Small etchant and water valves in a chemical cabinet need a base that holds them off the plastic plates around them.
- Valve: underside 56 x 44 mm, body 40 mm high. From the middle of the underside, 5.5 mm through holes lie at (-21, -16) and (21, 16) mm. The ports are in the short ends, 14 mm above the underside.
- Two valves stand on tank lids. Their outlet elbow points down 50 mm from the valve's middle. Its nut is 27 mm across and ends 42 mm below the port's axis; it must clear the lid.
- Three valves stand with a long side flat against an upright wall.
- Lids and walls are PP. They may be recessed by 3 mm, but not pierced.
- One design for all five places, so 200 a year.
- Each valve weighs about 0.4 kg. Vapour of dilute HF and HCl is present.

One block has to serve on a lid and on a wall, without a hole through either. PP welds to both and withstands the vapour. A plain block needs no more than sawing from bar, and a jig for its two threads.

The height of 40 mm comes from the lid. The elbow's nut ends 42 - 14 = 28 mm below the valve's underside. With 3 mm of the block sunk in the lid, 37 mm stand above it, which leaves 9 mm under the nut. The length of 60 mm ends 6.5 mm short of the nut's side.

The width of 50 mm comes from the wall: 3 mm in the recess, 44 mm under the valve and 3 mm in front of it.

The M5 threads are blind, 17 mm deep. M5 x 50 screws pass the 40 mm body and enter 10 mm, two diameters, so they never reach the bottom.

CAD program (build123d, mm):

```python
"""Valve pad."""

from build123d import *

SHEET = 12
BLIND_M5 = 17
PAD = (60, 50, 40)
VALVE_SCREWS = ((-21, -16), (21, 16))


def holes(d, spots, top=SHEET, depth=None):
    """Holes from the face z = top downward, as far as z = 0 if no depth is given."""
    with Locations(*[(x, y, top) for x, y in spots]):
        Cylinder(d / 2, depth or top, align=(Align.CENTER, Align.CENTER, Align.MAX), mode=Mode.SUBTRACT)


def slab(width, height, z0=0, z1=SHEET, radius=0, at=(0, 0), mode=Mode.ADD):
    with BuildSketch(Plane.XY.offset(z0)) as outline:
        with Locations(at):
            RectangleRounded(width, height, radius) if radius else Rectangle(width, height)
    extrude(outline.sketch, z1 - z0, mode=mode)


with BuildPart() as piece:
    slab(PAD[0], PAD[1], 0, PAD[2])
    holes(5, VALVE_SCREWS, PAD[2], BLIND_M5)

result = piece.part
```
